- Four level rods guide the movable rail of a circuit-board holder. This part holds the rear end of one rod on the machine's deck.
- Rod: 6 mm, hardened, axis 11 above the deck. It must be locked along its length and still draw out backward.
- Next rod: 46.5 away at the nearest, with a post of its own.
- Above: a carriage passes 61 over the deck.
- Load: a few newtons along the rod from the board's clamping springs, and the rail's weight.
- The deck can be reached only from above once the machine is built.
- 800 a year.

With 800 a year and a load of a few newtons, this should be a plain block with few cuts. I mill it from 6061, 24 × 14 mm and 21 mm high.

The 6 mm bore goes right through at 11 mm above the deck, so the rod can be drawn out backward. An M4 set screw from the top locks it.

Two M3 screws, also from above, hold the post. They stand 7.5 mm to each side of the rod, which leaves 2.8 mm of metal between bore and screw hole. Their heads are sunk, so the top stays flat. Everything is tightened from one direction, with the deck in place.

The part in build123d (millimetres):

```python
"""Rod post."""

from build123d import *

UP = (0, 0, 1)
FRONT = (0, -1, 0)
CUT = Mode.SUBTRACT
CLEARANCE = {2: 2.4, 3: 3.4, 4: 4.5, 5: 5.5, 6: 6.6}
COUNTERBORE = {2: (4.4, 2.2), 3: (6.5, 3.2), 4: (8, 4.2), 5: (10, 5.2), 6: (11, 6.2)}  # diameter, depth
LEAD_IN = 0.4
ROD_Z = 11
ROD_D = 6
ROD_POST_T = 14
ROD_POST_H = 21
SIDES = (-1, 1)


def at(x, y, z, way=UP):
    """A place on a face; way points out of the metal."""
    return Plane((x, y, z), z_dir=way).location


def block(x0, x1, y0, y1, z0, z1, mode=Mode.ADD):
    with Locations(((x0 + x1) / 2, (y0 + y1) / 2, (z0 + z1) / 2)):
        Box(abs(x1 - x0), abs(y1 - y0), abs(z1 - z0), mode=mode)


def drill(places, d, depth):
    with Locations(*places):
        Cylinder(d / 2, depth, align=(Align.CENTER, Align.CENTER, Align.MAX), mode=CUT)


def seat(places, d, depth):
    """A reamed or bored fit with its lead-in."""
    drill(places, d, depth)
    with Locations(*places):
        Cone(d / 2 - LEAD_IN, d / 2 + LEAD_IN, 2 * LEAD_IN, align=(Align.CENTER, Align.CENTER, Align.MAX), mode=CUT)


def counterbore(places, size, depth):
    drill(places, CLEARANCE[size], depth)
    drill(places, *COUNTERBORE[size])


with BuildPart() as part:
    block(-12, 12, -ROD_POST_T / 2, ROD_POST_T / 2, 0, ROD_POST_H)
    seat([at(0, -ROD_POST_T / 2, ROD_Z, FRONT)], ROD_D, ROD_POST_T)
    counterbore([at(s * 7.5, 0, ROD_POST_H) for s in SIDES], 3, ROD_POST_H)
    drill([at(0, 0, ROD_POST_H)], 4, ROD_POST_H - ROD_Z)

result = part.part
```
